- One of two jaws that shut round a bottle neck and hold a steel plate under its bead. 200,000 a year; wet use.
- Datum: its top pivot; x away from the bottle's axis (at x = −8.5), y along the pivot, z up, jaw shut.
- Top pivot: 6 mm pin through a block 39.6 mm wide. The other jaw's pivot is 17 mm away; both must swing alike, by 26°.
- Handle pin: 7 mm, at (27, −72), fork faces 47.6 mm apart. Pushes 1.03 kN inward and 0.75 kN up; double at overload.
- Plate: 30.5 x 39.6 x 3.04 mm, front edge x = −7.5, top z = −74.5, up to 0.8 kN down; changed by hand.
- A carriage 39.6 mm wide passes right through, from z = −29.8 down to −69.7. Its hooks, 24.2 to 26.4 mm off centre, can hold the jaw shut at x = −0.95.
- A 35.8 mm bell comes down to z = −72.

The carriage has to pass through, so the jaw is a channel: two 3 mm cheeks joined by a 3.5 mm web at the upper back and by a slotted foot. It is moulded in PA6-GF30. The mould halves form the cheeks, and slides form the channel, the plate's slot and the open back.

Three gear teeth on each cheek (module 1, 17 to the circle) mesh with the other jaw. The two cheeks' teeth are half a pitch apart, so two like jaws mesh and one mould serves.

Round the handle pin a raised face makes the cheek 3.5 mm thick: 1270 N / (2 × 3.5 × 7) = 26 MPa.

The slot has 0.2 mm of play, and two small tapered ribs pinch the plate. The foot is cut back to a 17 mm radius under the plate for the neck, and 18.3 mm above it for the bell.

A lug on each cheek has a sloped top that leads the hook on. Nine low bars mark the outside of each cheek.

CAD program (FreeCAD, mm):

```python
"""Jaw."""

import FreeCAD as App
import Part
from FreeCAD import Vector
from math import acos, atan2, copysign, cos, degrees, radians, sin, tan

DRAFT = 0.6
SLOPE = tan(radians(DRAFT))
PLAY = 0.2                                   # beside each moulding that turns
EDGE_R = 1.5
PIVOT_X = 8.5                                # jaw rivets, from the middle
HEEL = (27, -72)                             # handle's pivot on the jaw, from the jaw rivet
SNUG_D = 6.05
HANDLE_HOLE_D = 7.2
JAW_Y, CHEEK_Y = 23, 20                      # outer and inner face of a cheek
JAW_TOP, JAW_SOLE, JAW_EDGE = 9, -82, -4.2
TOE_Z, TOE_R = -70, 1
BACK_X, BACK_LEAN, BACK_END = 12.4, 11.8, -56
HEEL_R, SHOULDER_R = 10, 8.5
BROW_X, CHIN = -3.6, [(-7.6, -5), (-6.6, -7), (JAW_EDGE, -8.6)]  # above and below the teeth
WEB, WEB_LIP, WEB_KNEE, WEB_END = 3.5, (5, 7.6), 4.4, -28       # inside of the back
MODULE, TEETH, BACKLASH, PRESSURE = 1, 17, 0.15, 20
TIP_GAP = 0.45                               # more than the play of both rivets, so the teeth never bottom
SECTOR_TEETH, SECTOR = 3, (122, 211)         # on each cheek; where the root circle starts and ends
BARS, BAR_TOP, BAR_PITCH, BAR_W, BAR_H, BAR_R = 9, -21, 6.3, 4.7, 0.6, 1.2
BAR_X, BAR_MARGIN, BAR_SHORT, LONG_BARS = 1, 4.2, 19, 6
LUG_X, LUG_W, LUG_H = -3.9, 2.7, 3
LUG_TOP, LUG_END, LUG_LEAD = -54.4, -69.7, (1.9, 2.5)
SHELF_Z, RELIEF_R = -70, 17                  # top of the foot; under the plate it clears the neck
FOOT_BACK = [(26.5, -78.5), (21.7, -70.3)]   # closes the plate's slot, under the handle's rivet
SLOT_PLAY, CRUSH_Y, CRUSH_L, CRUSH_R = 0.2, 18, 10, (0.15, 0.45)        # two ribs pinch the plate
PLATE_X = -7.5
PLATE_Z = -74.5
PLATE_L = 30.5
PLATE_W = 39.6
PLATE_T = 3.04
FORK_Y = 27.5
BOSS_R = 6.5                                 # round the rivets
RIM_D = 35.8
PITCH_R = MODULE * TEETH / 2
ROOT_R = PITCH_R - MODULE - TIP_GAP
TOE_X = -PIVOT_X - RELIEF_R * SLOPE          # the toes meet, and take the jaws' squeeze off neck and carriage


def polar(r, angle):
    return r * cos(radians(angle)), r * sin(radians(angle))


def prism(points, start, end):
    """A polygon in x and z, extruded from one y to another."""
    wire = Part.makePolygon([Vector(x, start, z) for x, z in [*points, points[0]]])
    return Part.Face(wire).extrude(Vector(0, end - start, 0))


def edges_along_y(solid):
    return [e for e in solid.Edges if abs(e.tangentAt(e.FirstParameter).y) > 0.5]


def drafted(corners, amount):
    """A prism on both sides of the XZ plane that narrows by the draft as it leaves it.

    The corners are (point, radius), anticlockwise in x and z. Sharp inner corners grow round.
    """
    axis = Vector(0, -1, 0)
    rise, inset = axis * amount, amount * SLOPE
    points = [Vector(x, 0, z) for (x, z), _ in corners]

    # slanting lines at the start and end of each corner, as (low, high) points
    posts = []
    for k, (_, radius) in enumerate(corners):
        point = points[k]
        before = (point - points[k - 1]).normalize()
        after = (points[(k + 1) % len(points)] - point).normalize()
        m, n = axis.cross(before), axis.cross(after)         # both point into the material
        turn = degrees(atan2(before.cross(after).dot(axis), before.dot(after)))
        mitre = (m + n) * (1 / (1 + m.dot(n)))
        if turn > 0 and radius == 0:
            post = (point, point + mitre * inset + rise)
            posts.append((post, post, point, 0))
        else:
            r = copysign(radius, turn)
            centre = point + mitre * r
            start = (centre - m * r, centre - m * r + m * inset + rise)
            end = (centre - n * r, centre - n * r + n * inset + rise)
            posts.append((start, end, centre, turn))

    faces, rims = [], ([], [])
    for k, (start, end, centre, turn) in enumerate(posts):
        if turn:
            faces.append(Part.makeLine(*start).revolve(centre, axis, turn))
            half_turn = App.Rotation(axis, turn / 2)
            for rim, a, b in zip(rims, start, end):
                if (b - a).Length > 1e-6:
                    rim.append(Part.Arc(a, centre + half_turn.multVec(a - centre), b).toShape())
        following = posts[(k + 1) % len(posts)][0]
        if (following[0] - end[0]).Length > 1e-6:
            faces.append(Part.Face(Part.makePolygon([end[0], following[0], following[1], end[1], end[0]])))
            for rim, a, b in zip(rims, end, following):
                rim.append(Part.makeLine(a, b))
    faces += [Part.Face(Part.Wire(rim)) for rim in rims]

    skin = Part.makeCompound(faces)
    skin.sewShape()
    half = Part.makeSolid(skin.Shells[0])
    return half.fuse(half.mirror(Vector(0, 0, 0), Vector(0, 1, 0)))


def rivet_hole(place, d):
    reach = FORK_Y + 1
    return Part.makeCylinder(d / 2, 2 * reach, Vector(place[0], -reach, place[1]), Vector(0, 1, 0))


def back(z, inset=0):
    """A point on the jaw's sloping back, or on a line that far inside it."""
    return BACK_X + (JAW_TOP - z) * tan(radians(BACK_LEAN)) - inset / cos(radians(BACK_LEAN)), z


SHELF_X = back(WEB_END, WEB)[0]              # the channel is narrowest here


def channel(reach=60):
    """The room between the cheeks of a jaw."""
    wide = CHEEK_Y + reach * SLOPE
    bottom = 1.5 * JAW_SOLE
    points = [(SHELF_X - reach, -wide), (SHELF_X, -CHEEK_Y), (SHELF_X + reach, -wide),
              (SHELF_X + reach, wide), (SHELF_X, CHEEK_Y), (SHELF_X - reach, wide)]
    wire = Part.makePolygon([Vector(x, y, bottom) for x, y in [*points, points[0]]])
    return Part.Face(wire).extrude(Vector(0, 0, -2 * bottom))


def tooth(start, end):
    """One involute tooth, pointing along +x."""
    def flank(r):
        involute = lambda a: degrees(tan(a) - a)
        base = PITCH_R * cos(radians(PRESSURE))
        half = 90 / TEETH - degrees(BACKLASH / 2 / PITCH_R) + involute(radians(PRESSURE))
        x, z = polar(r, half - involute(acos(min(base / r, 1))))
        return Vector(x, start, z), Vector(x, start, -z)

    root, root_2 = flank(ROOT_R - 1)
    (low, low_2), (mid, mid_2), (tip, tip_2) = (flank(PITCH_R + k * MODULE) for k in (-0.5, 0.25, 1))
    wire = Part.Wire([
        Part.makeLine(root_2, root),
        Part.makeLine(root, low),
        Part.Arc(low, mid, tip).toShape(),
        Part.makeLine(tip, tip_2),
        Part.Arc(tip_2, mid_2, low_2).toShape(),
        Part.makeLine(low_2, root_2),
    ])
    return Part.Face(wire).extrude(Vector(0, end - start, 0))


heel_x = HEEL[0] + HEEL_R
above, below = (polar(ROOT_R, angle) for angle in SECTOR)
# the root circle is a rounded corner, where the tangents at its two ends meet
root_corner = polar(ROOT_R / cos(radians((SECTOR[1] - SECTOR[0]) / 2)), sum(SECTOR) / 2)
outline = [
    (below, 0),
    *((point, 0) for point in CHIN),
    ((JAW_EDGE, TOE_Z), TOE_R),
    ((TOE_X, TOE_Z), 0),
    ((TOE_X, JAW_SOLE), 0),
    ((heel_x, JAW_SOLE), HEEL_R),
    ((heel_x, BACK_END - HEEL_R), HEEL_R),
    (back(BACK_END), HEEL_R),
    (back(JAW_TOP), SHOULDER_R),
    ((BROW_X, JAW_TOP), 0),
    (above, 0),
    (root_corner, ROOT_R),
]

# the web and the foot stay
web = prism([WEB_LIP, back(WEB_KNEE, WEB), back(WEB_END, WEB), back(WEB_END + 2, -WEB),
             back(JAW_TOP + 1, -WEB), (WEB_LIP[0], JAW_TOP + 1)], -JAW_Y, JAW_Y)
foot = prism([(TOE_X - 1, JAW_SOLE - 1), (FOOT_BACK[0][0], JAW_SOLE - 1), *FOOT_BACK,
              (SHELF_X, SHELF_Z + (SHELF_X - BROW_X) * SLOPE), (BROW_X, SHELF_Z), (BROW_X, PLATE_Z - 1),
              (TOE_X - 1, PLATE_Z - 1)], -JAW_Y, JAW_Y)
room = channel().cut(web).cut(foot)


def bar(k, start, end):
    top = BAR_TOP - k * BAR_PITCH
    bottom = top - BAR_W
    if k < LONG_BARS:
        ends = [back(bottom, BAR_MARGIN), back(top, BAR_MARGIN)]
    else:
        ends = [(BAR_SHORT, bottom), (BAR_SHORT, top)]
    solid = prism([(BAR_X, top), (BAR_X, bottom), *ends], start, end)
    return solid.makeFillet(BAR_R, edges_along_y(solid))


def lug(start, end):
    """The carriage's hook slides over it and locks the jaw shut."""
    solid = prism([(LUG_X, LUG_TOP), (LUG_X, LUG_END), (LUG_X + LUG_W, LUG_END),
                   (LUG_X + LUG_W, LUG_TOP - LUG_LEAD[1]), (LUG_X + LUG_W - LUG_LEAD[0], LUG_TOP)], start, end)
    return solid.makeFillet(EDGE_R, [e for e in edges_along_y(solid)
                                     if e.CenterOfMass.x > LUG_X + LUG_W - 0.01])


jaw = drafted(outline, JAW_Y)
jaw = jaw.makeFillet(EDGE_R, [e for e in jaw.Edges
                              if abs(abs(e.CenterOfMass.y) - JAW_Y) < 1e-5 and e.CenterOfMass.x > 0])
for side in (1, -1):                     # the two cheeks' teeth are half a pitch apart, so two like jaws mesh
    face_y = -side * JAW_Y
    for k in range(SECTOR_TEETH):
        angle = 180 + (side / 4 - 2 + k) * 360 / TEETH
        jaw = jaw.fuse(tooth(face_y, -side * CHEEK_Y).rotated(Vector(0, 0, 0), Vector(0, -1, 0), angle))
    for k in range(BARS):
        jaw = jaw.fuse(bar(k, face_y, face_y - side * BAR_H))
    # thrust face for the fork
    jaw = jaw.fuse(Part.makeCylinder(BOSS_R, BAR_H, Vector(HEEL[0], face_y, HEEL[1]), Vector(0, -side, 0)))
    jaw = jaw.fuse(lug(face_y, face_y - side * LUG_H))
jaw = jaw.cut(room)

# room for the neck, and above it for the bell
depth = PLATE_Z - JAW_SOLE
jaw = jaw.cut(Part.makeCylinder(RELIEF_R, 2 * depth, Vector(-PIVOT_X, 0, PLATE_Z - 1 - depth)))
jaw = jaw.cut(Part.makeCylinder(RIM_D / 2 + 2 * PLAY, depth, Vector(-PIVOT_X, 0, PLATE_Z - 1)))
slot_w = PLATE_W + SLOT_PLAY
jaw = jaw.cut(Part.makeBox(2 * PLATE_L, slot_w, PLATE_T + SLOT_PLAY,
                           Vector(PLATE_X - PLATE_L, -slot_w / 2, PLATE_Z - PLATE_T)))
for y in (CRUSH_Y, -CRUSH_Y):
    rib = Part.makeCone(*CRUSH_R, CRUSH_L, Vector(PLATE_X + PLATE_L - CRUSH_L, y, PLATE_Z + SLOT_PLAY),
                        Vector(1, 0, 0))
    jaw = jaw.fuse(rib)
jaw = jaw.cut(rivet_hole((0, 0), SNUG_D)).cut(rivet_hole(HEEL, HANDLE_HOLE_D))

result = jaw.removeSplitter()
Part.show(result)
```
